Behind each driven wheel of a floor robot sit electrics that must be shut off from what the tyre throws up. The shield moves with the wheel's bracket. One design should fit left and right. Datum: wheel axis and the bracket's outer face.

- Tyre: 100 mm radius, starting 19 mm out.
- Reducer flange: 140 mm across, 10 thick, on the bracket.
- Fixing: M5 threads 84 mm ahead and behind, 16 below.
- A foam strip, radii 109 to 118, is to stick on at 38 mm out and seal against the body.
- More than 30 below the axis, the frame's wall is 115 ahead, and its foot, 60 below, 112.
- The bracket swings about a pin 90 ahead of the axis and 40 below it. This tilts the shield 3.9 degrees as the wheel drops and 1.1 as it rises. The pin's head, 30 across, stands 4 out from the bracket.
- Water must drain to the floor.
- 600 a year.

The shape is a dish that opens toward the wheel: a half round over the tyre with straight legs that end 56 mm below the axis. The foot is open, so water runs out. Being alike ahead and behind, it fits both sides.

A deep dish with a lip and screw cups suits injection moulding. I use ABS, 2.5 mm throughout. The wall starts at 110 mm radius, drafted 1.5 degrees, and leaves over 7 mm round the tyre.

The back stands 7 mm off the bracket on two cups that take the M5 heads. A 140.6 mm hole fits round the reducer flange.

The lip reaches 118 mm. Its inner edge is rounded to 3.75, so the foam sticks on about 6 of its 9 mm. Beside the frame the legs lose the lip and stay within 111 of the axis. With the wheel fully dropped they reach 112 ahead, which leaves 3 mm to the wall. The foot leans 3 degrees, where cavity and core shut on each other.

CAD program (FreeCAD, mm):

```python
"""Wheel housing."""

import math

import FreeCAD as App
import Part
from FreeCAD import Vector

SIDES = (-1, 1)
CLEAR = {3: 3.4, 4: 4.5, 5: 5.5, 6: 6.6, 8: 9, 10: 11}

RIM_TOP = 70
SHUT_OFF = 3  # the lean of a moulding's open ends, where cavity and core shut on each other
WHEEL_D = 200
AXLE_Z = WHEEL_D / 2
HEEL = (76, 92)
HOUSING_R, HOUSING_T, HOUSING_DRAFT, HOUSING_LIP, HOUSING_CORNER_R = 110, 2.5, 1.5, 118, 4  # the wheels' inner housings
HOUSING_BACK, HOUSING_EDGE, HOUSING_FOOT = 7, 38, 44  # out from the drive bracket, and over the floor
HOUSING_SCREWS, REDUCER_FLANGE = [(side * 84, sum(HEEL) / 2 - AXLE_Z) for side in SIDES], 140


def horseshoe(r, foot, z):
    """A half round over the axle, with straight sides down to a height over the floor."""
    y = foot - AXLE_Z
    legs = Part.makePolygon([Vector(-r, 0, z), Vector(-r, y, z), Vector(r, y, z), Vector(r, 0, z)])
    arc = Part.Arc(Vector(r, 0, z), Vector(0, r, z), Vector(-r, 0, z)).toShape()
    return Part.Wire([*legs.Edges, arc])


def housing_form(t):
    """A wheel's housing as a solid, t inside its outer face, with two cups that stand on the drive bracket."""
    slope, shut = (math.tan(math.radians(angle)) for angle in (HOUSING_DRAFT, SHUT_OFF))
    back = HOUSING_BACK + t
    form = Part.makeLoft([horseshoe(HOUSING_R - t + (z - HOUSING_BACK) * slope, HOUSING_FOOT - t + (HOUSING_EDGE - z) * shut, z) for z in (back, HOUSING_EDGE)], True, True)
    # the back's edges, except the one along the foot
    edges = [e for e in form.Edges if abs(e.CenterOfMass.z - back) < 0.01 and e.BoundBox.YMax > -1]
    form = form.makeFillet(HOUSING_CORNER_R - t, edges)
    cups = [Part.makeCone(8 - t, 8.5 - t, HOUSING_BACK, Vector(x, y, t)) for x, y in HOUSING_SCREWS]
    return form.fuse(cups)


def housing_notch():
    """The room beside the frame's rim, where the housing's legs have no lip."""
    end, root = RIM_TOP + 1 - AXLE_Z, HOUSING_EDGE - HOUSING_CORNER_R
    points = [(end, root), (end + 0.5, HOUSING_EDGE), (-AXLE_Z, HOUSING_EDGE), (4 - AXLE_Z, root), (end, root)]
    reach = HOUSING_LIP + 40
    outline = Part.makePolygon([Vector(-reach, y, z) for y, z in points])
    return Part.Face(outline).extrude(Vector(2 * reach, 0, 0))


def make_wheel_housing():
    """Shuts the tyre off from the electrics. Its legs reach down into the frame's wheel bay, which is open to the floor."""
    lip = Part.Face(horseshoe(HOUSING_LIP, HOUSING_FOOT, HOUSING_EDGE - HOUSING_T)).extrude(Vector(0, 0, HOUSING_T))
    housing = housing_form(0).fuse(lip).removeSplitter()
    housing = housing.cut(housing_form(HOUSING_T))
    housing = housing.cut(Part.makeBox(2 * HOUSING_LIP, RIM_TOP, HOUSING_CORNER_R, Vector(-HOUSING_LIP, -AXLE_Z, HOUSING_EDGE - HOUSING_CORNER_R)))
    for z, r in ((HOUSING_EDGE - HOUSING_T, HOUSING_T / 2), (HOUSING_EDGE, 1.5 * HOUSING_T)):
        rims = [e for e in housing.Edges if abs(e.CenterOfMass.z - z) < 0.01]
        housing = housing.makeFillet(r, [e for e in rims if all(abs(v.X) < HOUSING_R + 3 for v in e.Vertexes)])
    housing = housing.cut(housing_notch())
    housing = housing.cut(Part.makeCylinder((REDUCER_FLANGE + 0.6) / 2, HOUSING_EDGE))
    for x, y in HOUSING_SCREWS:
        housing = housing.cut(Part.makeCylinder(CLEAR[5] / 2, HOUSING_T, Vector(x, y, 0)))
    return housing.removeSplitter()


result = make_wheel_housing()
Part.show(result)
```
